A skating toy's left boot splits along the leg's mid-plane, and this is its outer half, see-through so that a 3 mm lamp inside can light a lens in the toe, at y -31, z 5 to 9. Count x outward from the mid-plane, y aft from the leg's axis and z from the floor.

The leg is a plate 3 mm thick and 12 mm wide, astride the mid-plane, with holes of 4.5 mm at z 41.5 and 2.6 mm at z 30. Wheel axles, 2 mm thick and 27.6 mm long, lie at z 8, y -19 and 22, the front one skewed 15 degrees with its outer end aft, in cradles open at the top, on a skate base of 25.8 x 61.5 mm, from y -29.7 to 31.8, whose rails overhang to x 14. A pawl with a 2.7 mm bore swings at y 22.5, z 19, and may lift 15 degrees. The lamp's cord, 1.6 mm thick, comes down the outer face of the leg plate at y -4. The torso's hem is at z 50.7. At the floor the foot pushes with 1 N, or 17 N if held, and carries up to 3.4 N. 200,000 a year.

Light has to come through and the foot takes the knocks, so I mould it in smoked polycarbonate with a 1.6 mm wall, parted at the mid-plane. Every post then points along x and needs no slide.

The leg plate sits on a 4.4 mm spigot and a 2.5 mm peg, 11.5 mm apart. A held foot's 17 N at the floor, 41.5 mm below the spigot, loads the peg with 61 N, or at most 12.5 MPa in shear. Bending is harsher: if the peg stood alone and took the load at mid-plate, 1.5 mm from its root, it would see 60 MPa, against about 90 MPa that polycarbonate bears in bending. The inner half has a socket for its tip as well. The top screw runs into the spigot, so the two halves clamp the plate.

The cradles are open at the top, so two pads about 0.15 mm above the axles hold them down and carry the toy's weight. The floor has an opening for the skate base, whose rails rest on its edge.

A second 2.5 mm post carries the pawl, and a 3 mm pin stops it at 15 degrees. The lamp sits in a rib at y -6, z 19, and dips 25 degrees toward the toe. The top ends at z 50.1, just under the hem.

The part in FreeCAD (millimetres):

```python
"""Left boot outer."""

import math
import FreeCAD as App
import Part
from FreeCAD import Vector

THIN = 1.6
RIB = 1.2
DRAFT, PIN_DRAFT = 1.0, 0.6
FIT = 0.15  # gap at each edge of the leg plate
PILOT = 1.9
BOSS = 5.0
UPPER = [(15.5, -21, 23, 12.5, 3.2), (18.5, -25, 26.6, 15.6, 3.2), (21.5, -27, 28, 17.3, 3.2), (25.5, -28, 27.8, 18.1, 3.2),
         (29, -27, 26.4, 18.2, 3.3), (31.5, -24.8, 24.5, 18.1, 3.4), (34.5, -21.7, 21.8, 17.9, 3.5), (38, -19, 19.3, 17.5, 3.6),
         (42, -17.6, 17.6, 17, 3.7), (46, -17.2, 17, 16.4, 3.7), (52, -17.2, 17, 15.6, 3.7)]
TOE_CAP = [(16.5, -24.5, -10, 12, 3), (19, -28.3, -5, 15.9, 3), (22, -30.7, -2, 18.3, 3), (25.5, -31.4, -1, 19.1, 3), (28.5, -30, -2.5, 18.4, 3),
           (30.8, -26.6, -6, 16.2, 3), (32.6, -21.5, -10, 12, 3)]
SKATE = [(1.5, -33.6, 33.6, 14.6, 6), (4, -34.6, 34.9, 16, 6), (6.5, -35, 35.5, 16.9, 6), (9.5, -34.9, 35.5, 17, 6), (12, -33.4, 35, 16.9, 6),
         (15, -30.9, 33.4, 16.7, 5.4), (18.5, -27.6, 29.8, 16.1, 4.4), (22, -23.5, 24.5, 14.8, 3.2)]
NOSE_Y, NOSE_TAPER = -20, 0.0009  # ahead of this the skate narrows, by so much of its width a square millimetre
SOLE_Z, DECK_Z = 3.6, 50.1
STRAP_LOW, STRAP_HIGH, STRAP_PROUD = 41.5, 45.3, 1
TONGUE_HALF, TONGUE_LOW, NOSE_HALF, NOSE_LOW = 11.4, 33.5, 7.8, 12.6
STUD_Y, STUD_Z, STUD_D = (-18, -5, 8, 21), 9.5, 3.6
LEDGE_Y, LEDGE_Z, LEDGE_PROUD, BEZEL, BEZEL_PROUD = (-20, 24), (12.6, 14.4), 0.6, 2.2, 0.5  # a ledge over the studs; a frame round the toe window
TOE_WINDOW = [(0, 9.3, 0), (10, 9.1, 1.8), (12, 5, 0.9), (0, 4.8, 0)]  # x, z, corner radius
FLOOR_Z, WIRE_Y = SOLE_Z + THIN, -4  # where the lamp's cord enters the boot
BOOT_SCREWS, BOOT_PEG, SPIGOT = [(0, 41.5), (-15, 25), (2, 14)], (0, 30), 4.4  # y, z; the first has a spigot through the leg plate
PLATE = 3
NECK_HALF = 6
WHEEL_D = 16
FRONT_Y = -19
REAR_Y = 22
AXLE_Z = WHEEL_D / 2
BASE_HALF, BASE_TOE, BASE_HEEL, RAIL_X = 12.9, -29.7, 31.8, 11.7
RATCHET_WIDE = 3
PAWL_Y, PAWL_Z, PAWL_POST = REAR_Y + 0.5, 19, 2.5
TAIL_LONG, TAIL_WIDE, PAWL_LIFT, PAWL_STOP = 6, 3.6, 15, 3
LENS_BACK, LAMP_Y, LAMP_Z, LAMP_DIP = -31, -6, 19, 25  # the lamp sits in the middle of the boot and aims at the toe lens
CORD, PINCH = 1.6, 1.4  # the skates' sheathed twin cord, and what its grips squeeze it to
PLANES = {"x": (Vector(1, 0, 0), App.Rotation(Vector(1, 1, 1), 120)),
          "y": (Vector(0, 1, 0), App.Rotation(Vector(1, 0, 0), 90)),
          "z": (Vector(0, 0, 1), App.Rotation())}  # profiles read (y, z), (x, z) and (x, y)


def on(axis, level):
    direction, rotation = PLANES[axis]
    return App.Placement(direction * level, rotation)


def stand(solid, axis, start, end):
    """A solid that rises along z, set on the plane at start so that it points to end."""
    if (end > start) == (axis == "y"):
        solid = solid.mirror(Vector(0, 0, 0), Vector(0, 0, 1))
    return solid.transformed(on(axis, start).toMatrix())


def prism(wire, axis, start, end):
    """An outline extruded along an axis."""
    return stand(Part.Face(wire).extrude(Vector(0, 0, abs(end - start))), axis, start, end)


def outline(corners, grow=0.0):
    """A closed wire from clockwise (x, y, radius) corners, moved out by grow."""
    points = [Vector(x, y, 0) for x, y, r in corners]
    normals = [Vector(a.y - b.y, b.x - a.x, 0).normalize() for a, b in zip(points, points[1:] + points[:1])]
    turns = []
    for k, point in enumerate(points):
        before, after, r = normals[k - 1], normals[k], corners[k][2]
        miter = (before + after) * (1 / (1 + before.dot(after)))
        if r:
            centre = point - miter * r
            turns.append([centre + n * (r + grow) for n in (before, Vector(miter).normalize(), after)])
        else:
            turns.append([point + miter * grow])
    edges = []
    for k, turn in enumerate(turns):
        edges.append(Part.LineSegment(turns[k - 1][-1], turn[0]).toShape())
        if len(turn) > 1:
            edges.append(Part.Arc(*turn).toShape())
    return Part.Wire(edges)


def rounded(at, wide, high, radius=0):
    x, y = at
    return outline([(x + i * wide / 2, y + j * high / 2, radius) for i, j in ((-1, 1), (1, 1), (1, -1), (-1, -1))])


def block(axis, at, wide, high, start, end, radius=0, draft=DRAFT):
    """A rounded rectangle extruded along an axis; it narrows by draft from start to end, or widens if that is negative."""
    if not draft:
        return prism(rounded(at, wide, high, radius), axis, start, end)
    long = abs(end - start)
    less = long * math.tan(math.radians(draft))
    far = rounded(at, wide - 2 * less, high - 2 * less, radius and radius - less).translated(Vector(0, 0, long))
    return stand(Part.makeLoft([rounded(at, wide, high, radius), far], True, True), axis, start, end)


def between(axis, u, v, start, end, radius=0, draft=DRAFT):
    return block(axis, (sum(u) / 2, sum(v) / 2), abs(u[1] - u[0]), abs(v[1] - v[0]), start, end, radius, draft)


def pin(axis, at, d, start, end, draft=PIN_DRAFT):
    long = abs(end - start)
    base = Vector(at[0], at[1], 0)
    if draft:
        solid = Part.makeCone(d / 2, d / 2 - long * math.tan(math.radians(draft)), long, base)
    else:
        solid = Part.makeCylinder(d / 2, long, base)
    return stand(solid, axis, start, end)


def turned(at, points):
    """A profile of (radius, z) points, revolved about the line through at along z."""
    x, y = at
    profile = Part.makePolygon([Vector(x + r, y, z) for r, z in points + points[:1]])
    return Part.Face(profile).revolve(Vector(x, y, 0), Vector(0, 0, 1), 360)


def bore(axis, at, d, start, end, lead=0.3, draft=0.0):
    """A hole with a lead-in at its mouth."""
    long = abs(end - start)
    floor = d / 2 - (long - lead) * math.tan(math.radians(draft))
    return stand(turned(at, [(0, -0.1), (d / 2 + lead + 0.1, -0.1), (d / 2, lead), (floor, long), (0, long)]), axis, start, end)


def pilot(axis, at, start, end):
    """The cored hole for a tapping screw."""
    return bore(axis, at, PILOT, start, end, draft=PIN_DRAFT)


def both_sides(corners, grow=0.0):
    """An outline that is symmetric about x = 0, from the (x, z, radius) corners of its right half."""
    return outline(corners + [(-x, z, r) for x, z, r in corners[::-1] if x], grow)


def row_at(rows, at):
    """The row of a table at any height, on smooth curves through its rows."""
    k = max(i for i in range(len(rows) - 1) if rows[i][0] <= at or i == 0)
    before, a, b, after = rows[max(k - 1, 0)], rows[k], rows[k + 1], rows[min(k + 2, len(rows) - 1)]
    step = b[0] - a[0]
    t = (at - a[0]) / step
    return [(1 + 2 * t) * (1 - t) ** 2 * q + t * t * (3 - 2 * t) * r + step * t * (1 - t) * ((1 - t) * (r - p) / (b[0] - before[0]) - t * (s - q) / (after[0] - a[0]))
            for p, q, r, s in zip(before, a, b, after)]


def rows_of(rows, count):
    return [row_at(rows, rows[0][0] + (rows[-1][0] - rows[0][0]) * k / (count - 1)) for k in range(count)]


def arch(half, high, full, count):
    """Half a section, from seam to seam, as (across, height) points. It leans in by the draft and runs one point past the seam."""
    lean, points = math.tan(math.radians(1.5 * DRAFT)), []
    for k in range(count + 1):
        c, s = math.cos(math.pi * k / count), math.sin(math.pi * k / count)
        r = (abs(c) ** full + abs(s) ** full) ** (-1 / full)
        points.append((c * r * (half - lean * high * s * r), high * s * r))
    past = points[1][1]
    return [(half + lean * past, -past), *points, (-half - lean * past, -past)]


def skin(grid, inset):
    """Half a body, lofted through the level sections of grid and moved in by inset; it is cut off at the seam plane, x = 0."""
    wires = []
    for i, row in enumerate(grid):
        low, high = grid[max(i - 1, 0)], grid[min(i + 1, len(grid) - 1)]
        normals = [(high[j] - low[j]).cross(row[min(j + 1, len(row) - 1)] - row[max(j - 1, 0)]).normalize() for j in range(len(row))]
        out = math.copysign(1, normals[len(row) // 2].x)
        points = [p - n * (out * inset) for p, n in zip(row, normals)]
        if i in (0, len(grid) - 1):  # the ends stay flat
            level = sum(p.z for p in points) / len(points)
            points = [Vector(p.x, p.y, level) for p in points]
        curve = Part.BSplineCurve()
        curve.interpolate(Points=points, Parameters=[float(k) for k in range(len(points))])
        wires.append(Part.Wire([curve.toShape(), Part.LineSegment(points[-1], points[0]).toShape()]))
    body = Part.makeLoft(wires, True, False, False, 8)
    return body.common(Part.makeBox(60, 120, 120, Vector(0, -60, -20)))


def boot_form(rows, count, inset, taper=0.0):
    grid = [[Vector(x * (1 - taper * min((toe + heel) / 2 + y - NOSE_Y, 0) ** 2), (toe + heel) / 2 + y, z) for y, x in arch((heel - toe) / 2, half, full, 32)]
            for z, toe, heel, half, full in rows_of(rows, count)]
    return skin(grid, inset)


def upper(inset=0.0):
    """The +x half of a boot's shin and shoe."""
    return boot_form(UPPER, 22, inset)


def toe_cap(inset=0.0):
    return boot_form(TOE_CAP, 11, inset)


def skate(inset=0.0):
    """The +x half of the skate under it."""
    return boot_form(SKATE, 13, inset, NOSE_TAPER)


def boot(inset=0.0):
    """The +x half of a boot with its skate, between sole and deck."""
    form = upper(inset).fuse(toe_cap(inset)).removeSplitter().fuse(skate(inset)).removeSplitter()
    return form.common(between("x", (-50, 50), (SOLE_Z + inset, DECK_Z - inset), -0.2, 25, 0, 0.6))


def toe_window(grow, end):
    return prism(both_sides(TOE_WINDOW, grow), "y", -40, end)


def boot_openings():
    """Open to the seam: for the skate base, the toe lens, the leg plate and a notch that clamps the lamp's cord on the leg plate."""
    return [block("z", (0, (BASE_TOE + BASE_HEEL) / 2), 2 * BASE_HALF + 0.3, BASE_HEEL - BASE_TOE + 0.3, SOLE_Z - 1, FLOOR_Z + 0.3, 4.15, 0),
            toe_window(0, LENS_BACK + 0.15),
            between("z", (-1, PLATE / 2 + 0.1), (-NECK_HALF - FIT, NECK_HALF + FIT), DECK_Z - 3, DECK_Z + 1, 0, 0),
            block("x", (WIRE_Y, DECK_Z - 1), CORD + 0.2, 4, -1, PLATE / 2 + PINCH, 0, 0)]


def boot_skin():
    _, toe, heel, half, full = row_at(SKATE, STUD_Z)
    parts = [
        upper(-STRAP_PROUD).common(between("x", (-30, 30), (STRAP_LOW, STRAP_HIGH), -0.2, 25, 0, 0.6)),
        upper(-0.45).common(between("y", (-TONGUE_HALF, TONGUE_HALF), (TONGUE_LOW, DECK_Z - 0.4), -8, -35, 1.5, 0)),
        skate(-0.35).common(between("y", (-NOSE_HALF, NOSE_HALF), (NOSE_LOW, 24), -26, -40, 3, 0)),
        skate(-BEZEL_PROUD).common(toe_window(BEZEL, -26)).common(between("x", (-50, 50), (SOLE_Z + 0.4, 20), -0.2, 25, 0, 0.6)),
        skate(-LEDGE_PROUD).common(between("x", LEDGE_Y, LEDGE_Z, 10, 25, 0.8)),
    ]
    for y in STUD_Y:
        side = half * (1 - abs((2 * y - toe - heel) / (heel - toe)) ** full) ** (1 / full)
        parts.append(stand(turned((y, STUD_Z), [(0, 0), (STUD_D / 2 + 0.6, 0), (STUD_D / 2, 1), (1.1, 1.9), (0.5, 2.3), (0, 2.3)]), "x", side - 1, side))
    form = boot()
    for part in parts:
        form = form.fuse(part).removeSplitter()
    return form


SKATE_LAMP = App.Placement(Vector(0, LAMP_Y, LAMP_Z), App.Rotation(Vector(1, 0, 0), 90 + LAMP_DIP))


def boot_half():
    """Drawn on the +x side. The outer half has the bosses and posts."""
    faces = [PLATE / 2, 0, 0]  # the first pair of bosses clamps the leg plate
    room = boot(THIN)
    room = room.cut([pin("x", at, SPIGOT + 1.2 if x else BOSS, x, 22, -PIN_DRAFT) for at, x in zip(BOOT_SCREWS, faces)])
    room = room.cut([pin("x", BOOT_PEG, 4.6, PLATE / 2, 22, -PIN_DRAFT), pin("x", (PAWL_Y, PAWL_Z), 4.6, RATCHET_WIDE / 2, 22, -PIN_DRAFT)])
    room = room.cut([block("x", (y, AXLE_Z + 1.9), 9, 1.5, RAIL_X, 20, 0, -PIN_DRAFT) for y in (FRONT_Y, REAR_Y)])  # pads that rest on the axles
    room = room.cut(between("x", (LENS_BACK + 0.15, LENS_BACK + 1.4), (FLOOR_Z - 0.5, 9), 9.5, 20, 0, -PIN_DRAFT))  # backs the toe lens
    room = room.cut(block("x", (0, 1 + RIB / 2), 6, RIB, 0, 20, 0, -PIN_DRAFT).transformed(SKATE_LAMP.toMatrix()))  # carries the lamp
    room = room.removeSplitter()

    half = boot_skin()
    led = pin("z", (0, 0), 3.1, 0, 3, 0).transformed(SKATE_LAMP.toMatrix())  # takes a 3 mm LED
    half = half.cut([room, *boot_openings(), led]).removeSplitter()
    stop = Vector(PAWL_Y, PAWL_Z, 0) + App.Rotation(Vector(0, 0, 1), -PAWL_LIFT).multVec(Vector(0.5 - TAIL_LONG, (TAIL_WIDE + PAWL_STOP) / 2 + 0.03, 0))
    reach = boot(THIN / 2).fuse(pin("x", (stop.x, stop.y), 5, -2, 1, 0))
    half = half.fuse(pin("x", (stop.x, stop.y), PAWL_STOP, -RATCHET_WIDE / 2, 22, -PIN_DRAFT).common(reach)).removeSplitter()  # keeps the pawl from falling over
    half = half.fuse(pin("x", BOOT_SCREWS[0], SPIGOT, PLATE / 2, 0.05 - PLATE / 2)).removeSplitter()
    half = half.cut([pilot("x", at, -x, 11) for at, x in zip(BOOT_SCREWS, faces)])
    for at in (BOOT_PEG, (PAWL_Y, PAWL_Z)):
        post = turned(at, [(0, 0), (PAWL_POST / 2, 0), (PAWL_POST / 2 - 0.06, 5.7), (PAWL_POST / 2 - 0.36, 6), (0, 6)])
        half = half.fuse(stand(post, "x", 2, -4))
    return half.removeSplitter()


result = boot_half()
Part.show(result)
```
